- Track wheel of a toy tank, four a side, driven and idle alike.
- Datum: its axle's centre line and its inner face.
- Axle: plain 2 mm steel wire, ending 8.2 outward of the inner face.
- Track: rubber belt, 1.5 mm square, which must touch the floor and stay on. It slips at about 12 mN·m.
- A plastic rail stops the wheel sideways, 0.3 from its inner face. At end wheels the rail's edge lies 3.2 to 5.0 from the centre; at road wheels a pad starts 11.0 from it. One driven wheel is stopped sooner, after 0.2, by a loose plastic sleeve on its axle, 5 mm across.
- Another 2 mm shaft passes 15.0 from the centre of one wheel on each side.
- The tank's lowest parts hang 9 below the road axles and need 3 mm of air.
- 36 rpm, 160,000 a year.

The neighbours bracket the diameter. Ground clearance asks for at least 12 mm to the belt's outside, and the passing shaft allows less than 14. A 23 mm groove bottom puts the belt at 13 mm. The rim, 25 mm across, overlaps the rail's pad by 1.5 mm and clears the shaft by 1.5.

The groove is 1.0 mm deep, so the belt stands 0.5 mm proud. It widens from 1.6 to 2.5 mm to guide the belt in.

The inner face is flat, because the rail or the sleeve rubs on it; the gate's scar is sunk in a 0.6 mm pit. The outer side is cored to a 1.6 mm web with a hub, two spokes and two studs, which saves plastic and cooling time at 160,000 a year.

A hexagonal bore, 1.9 mm across the flats and 4.2 mm long, grips the wire. I estimate 60 mN·m, five times the belt's slip. Acetal slides well on the rail. Two slides form the groove.

The model, in CadQuery:

```python
"""Pulley. Its flat inner side is the thrust face, with the gate sunk in a pit; the outer side is cored out round a hub, two spokes and two studs."""

from math import cos, radians, tan
import cadquery as cq

DRAFT = 0.5
PLAY = 0.1
SHAFT_D = 2
LEAD_IN = 0.3
PRESS_D, PRESS_AF = 1.95, 1.9  # a round bore grips a knurl, a hexagonal one plain wire
INSIDE_R = 0.4
PULLEY_D, PULLEY_W = 25, 4.2
GROOVE_D, GROOVE_ROOT_W, GROOVE_TOP_W = 23, 1.6, 2.5
PULLEY_WEB, RIM_D, PULLEY_HUB_D = 1.6, 20.4, 5
SPOKE_T, SPOKE_H = 1.1, 3.6
STUD_D, STUD_H, STUD_PITCH, STUD_HOLE_D = 4.2, 3.8, 11.6, 1.6
GATE_R, GATE_PIT_D, GATE_PIT_DEPTH = 7.5, 2.4, 0.6


def press_bore(length, through=True, knurled=False):
    """The bore that grips a 2 mm shaft, from z = 0, with its lead-ins.

    For plain wire it is a hexagon: its six flats are crush ribs that yield into the corners, so the hub isn't overstrained.
    """
    r, mouth = (PRESS_D if knurled else PRESS_AF - PLAY) / 2, SHAFT_D / 2 + LEAD_IN / 2
    far = [(r, length - LEAD_IN), (mouth, length)] if through else [(r, length)]
    bore = (
        cq.Workplane("XZ")
        .polyline([(0, 0), (mouth, 0), (r, LEAD_IN), *far, (0, length)])
        .close()
        .revolve(360, (0, 0, 0), (0, 1, 0))
    )
    if not knurled:
        bore = bore.union(cq.Workplane("XY").polygon(6, PRESS_AF / cos(radians(30))).extrude(length))
    return bore


r, root, middle = PULLEY_D / 2, GROOVE_D / 2, PULLEY_W / 2
slope = (PULLEY_W - PULLEY_WEB) * tan(radians(4 * DRAFT))
pulley = (
    cq.Workplane("XZ")
    .polyline([
        (0, 0), (r, 0), (r, middle - GROOVE_TOP_W / 2), (root, middle - GROOVE_ROOT_W / 2),
        (root, middle + GROOVE_ROOT_W / 2), (r, middle + GROOVE_TOP_W / 2), (r, PULLEY_W),
        (RIM_D / 2 + slope, PULLEY_W), (RIM_D / 2, PULLEY_WEB), (PULLEY_HUB_D / 2, PULLEY_WEB),
        (PULLEY_HUB_D / 2 - slope, PULLEY_W), (0, PULLEY_W),
    ])
    .close()
    .revolve(360, (0, 0, 0), (0, 1, 0))
    .edges()
    .filter(lambda e: abs(e.Center().z - PULLEY_WEB) < PLAY)
    .fillet(INSIDE_R)
)

spokes = (
    cq.Workplane("XY", origin=(0, 0, PULLEY_WEB))
    .rect(SPOKE_T, RIM_D + SPOKE_T / 2)
    .extrude(SPOKE_H - PULLEY_WEB, taper=2 * DRAFT)
)
studs = (
    cq.Workplane("XY", origin=(0, 0, PULLEY_WEB))
    .pushPoints([(-STUD_PITCH / 2, 0), (STUD_PITCH / 2, 0)])
    .circle(STUD_D / 2)
    .circle(STUD_HOLE_D / 2)
    .extrude(STUD_H - PULLEY_WEB)
)
gate_pit = cq.Workplane(
    obj=cq.Solid.makeCone(GATE_PIT_D / 2, GATE_PIT_D / 2 - LEAD_IN, GATE_PIT_DEPTH, pnt=cq.Vector(0, GATE_R, 0))
)

result = pulley.union(spokes).union(studs).cut(gate_pit).cut(press_bore(PULLEY_W))
```
